The user opens this cover on a round robot vacuum to lift out the dust bin, and it keeps the bin seated while the robot cleans. With the robot's centre and the deck that the cover lies on as zero (mm), the surrounding rim is 133.9 in radius inside, 135.85 outside and 2 high, a fixed front panel of the same height begins 53.2 ahead, and two hinge wells, 13 wide and 17.7 deep, lie at x = ±55 with seats for 4 diameter pivots 63 ahead and 2.4 down, under that panel. The bin's top is 2.2 below the deck, and foam gaskets under the bin push it up. An 8 × 3 magnet lies 100 behind the centre with its top 3.4 down, in a recess 12.4 wide, and a finger notch 45 wide and 12 deep opens 128 behind. It must swing 100° by hand, with less than 10 N at the rear; yearly need 100,000.

The pivots lie under a fixed panel, so a plain hinge would jam its edge. I use two goosenecks that pass under the panel and swing the cover up round it; their spokes meet the panel at 100° and act as the stop. Each neck is 12 mm wide and 3.6 mm thick, with a 4 mm stub on both sides.

The plate is 2 mm PC-ABS, tougher than ABS for the necks and for knocks. At 132.9 mm radius it leaves 1 mm to the rim, and its front edge leaves 1.2 mm to the panel. The necks narrow downward by 3° a side, so the mould halves shut along them and no lifter is needed.

Two ribs underneath end 0.1 mm above the bin, so it cannot climb. A boss holds a second magnet 0.4 mm from the fixed one, in place of a latch that could wear. The rear tab has a lip over the finger notch to pull on. A strip 44 mm wide and 1 mm high runs along the top.

The model, in CadQuery:

```python
"""Lid, as it lies shut on the robot: y points ahead and z = 0 is the floor, so the deck lies at z = 74."""

import math
import cadquery as cq

WALL = 2
THIN = 1.8  # the bin's cover, which lies on BIN_Z1
DRAFT = 0.6  # upright walls lean by this much
SHUT_OFF = 3  # edges along which one half of a mould slides shut on the other lean by this much
SHELL_TOP_R = 135.85
TOP_Z = 76
DECK_Z = TOP_Z - WALL
LID_R = 132.9
SEAM_Y = 52
STRIP_W, STRIP_H, STRIP_END_Y = 44, 1, 41  # raised strip along lid and panel
TAB_Z = 70
HINGE_X, HINGE_Y, HINGE_Z, HINGE_W, HINGE_D, STUB_L = 55, 63, 71.6, 12, 4, 4
NECK_R, NECK_T = HINGE_Y - SEAM_Y, 3.6
MAGNET_Y, MAGNET_D = -100, 8
BIN_Z1 = 70


def polar(radius, angle):
    return radius * math.cos(math.radians(angle)), radius * math.sin(math.radians(angle))


def wedge(width, top, bottom, draft):
    """A section (x, z) that narrows downward from its full width at the top."""
    r = width / 2
    lean = (top - bottom) * math.tan(math.radians(draft))
    return cq.Workplane("XZ").polyline([(-r, top), (r, top), (r - lean, bottom), (-r + lean, bottom)]).close()


def neck_taper():
    """The gooseneck narrows downward, since the mould shuts off along its sides"""
    return wedge(HINGE_W, DECK_Z - HINGE_Z, -NECK_R - NECK_T - 1, SHUT_OFF).extrude(20, both=True)


def gooseneck():
    """About its pivot. It swings the lid up round the panel's edge, and its spoke meets the panel at 100 degrees"""
    inner, outer, top = NECK_R - 0.04, NECK_R + NECK_T, DECK_Z - HINGE_Z
    spoke = [polar(inner, 266.5), (-0.55, 1.2), (0.9, 1.75), (NECK_T, 0), polar(outer, 283)]
    root = [(-outer, 0), (-outer - 0.1, top), (-NECK_R, top), (-inner, 0)]
    neck = (
        cq.Workplane("YZ")
        .polyline(root)
        .threePointArc(polar(inner, 225), spoke[0])
        .polyline(spoke[1:], includeCurrent=True)
        .threePointArc(polar(outer, 225), root[0])
        .close()
        .extrude(HINGE_W, both=True)
        .intersect(neck_taper())
    )
    stub = cq.Workplane("YZ").workplane(offset=HINGE_W / 2 - 0.5).circle(HINGE_D / 2).extrude(STUB_L + 0.5)
    return neck.union(stub).union(stub.mirror("YZ"))


corner_x = math.sqrt(LID_R ** 2 - SEAM_Y ** 2)
plan = (
    cq.Workplane("XY", origin=(0, 0, DECK_Z))
    .moveTo(-corner_x, SEAM_Y)
    .threePointArc((0, -LID_R), (corner_x, SEAM_Y))
    .close()
    .extrude(WALL)
    .edges("|Z")
    .fillet(3)
)

inside_rim = cq.Workplane("XY").circle(SHELL_TOP_R).extrude(TOP_Z + 2)
tab = (
    cq.Workplane("XY", origin=(0, -132.5, DECK_Z))
    .rect(STRIP_W, 15)
    .extrude(WALL)
    .intersect(inside_rim)
)
spring_y = STRIP_END_Y - STRIP_W / 2
strip = (
    cq.Workplane("XY", origin=(0, 0, TOP_Z))
    .moveTo(-STRIP_W / 2, -145)
    .lineTo(STRIP_W / 2, -145)
    .lineTo(STRIP_W / 2, spring_y)
    .threePointArc((0, STRIP_END_Y), (-STRIP_W / 2, spring_y))
    .close()
    .extrude(STRIP_H, taper=45)
    .intersect(inside_rim)
)

lip = (
    cq.Workplane("XZ")
    .polyline([(SHELL_TOP_R, DECK_Z), (SHELL_TOP_R - 0.1, TAB_Z), (SHELL_TOP_R - 1.8, TAB_Z), (SHELL_TOP_R - 1.9, DECK_Z)])
    .close()
    .revolve(360, (0, 0, 0), (0, 1, 0))
    .intersect(wedge(STRIP_W, DECK_Z, TAB_Z - 1, DRAFT).extrude(140))
)

# keep the bin on its gaskets
rib_z = BIN_Z1 + 0.1 + THIN
ribs = (
    cq.Workplane("XY", origin=(0, 0, rib_z))
    .pushPoints([(35, -17.5), (-35, -17.5)])
    .rect(1.2, 55)
    .extrude(DECK_Z - rib_z)
)

magnet_holder = (
    cq.Workplane("XY", origin=(0, MAGNET_Y, 71))
    .circle((MAGNET_D + 2.8) / 2)
    .circle((MAGNET_D + 0.1) / 2)
    .extrude(DECK_Z - 71)
)

lid = plan.union(tab).union(strip).union(lip)
for x in (HINGE_X, -HINGE_X):
    lid = lid.union(gooseneck().translate((x, HINGE_Y, HINGE_Z)))
lid = lid.union(ribs).union(magnet_holder)

result = lid
```
